An adjusting stud steadies an angle grinder on its stand, and this foot is the soft end that touches the grinder. The stud ends in a plain steel pin, 9 mm in diameter and 9 mm long. The foot must stay on it while the stud is screwed forward, and should keep the stud from working loose. It bears on either a rubber-skinned housing or a warm, sometimes greasy aluminium gear head. Normally it is squeezed about 0.5 mm; a jammed disc can press it with 160 N along the stud. Each product has two, so 40,000 are needed a year.

Nitrile rubber suits the grease on the gear head. On a dry surface the squeezed foot grips and resists the stud's turning. Grease takes away most of that grip, so the stud also goes into the stand's arm with thread locker. The foot is compression moulded as a simple cap.

The 8.4 mm bore stretches over the 9 mm pin and holds without glue. It is 9 mm deep, so the whole pin is covered and its end bears on a solid 4 mm pad. That pad takes the 0.5 mm squeeze at about 12% strain.

Toward the grinder the cap widens to 15.5 mm, then tapers to a flat 9.5 mm across. At 160 N the flat sees 160 / 71 mm² = 2.3 MPa, and the wider rubber behind supports it. This is soft enough to let the grinder tilt slightly under a hard pull.

CAD program (OpenSCAD, mm):

```openscad
// Foot.

$fn = 96;

FOOT_L = 13;
FOOT_D = 15.5;
FOOT_PAD = 4;

r = FOOT_D / 2;
depth = FOOT_L - FOOT_PAD;

// A profile of (radius, z) revolved about z.
module foot() {
    rotate_extrude()
        polygon([
            [4.2, 0],
            [6, 0],
            [6.4, 7],
            [r, 8],
            [r, FOOT_L - 2.5],
            [r - 1, FOOT_L - 0.8],
            [r - 3, FOOT_L],
            [0, FOOT_L],
            [0, depth],
            [4.2, depth],
        ]);
}

foot();
```
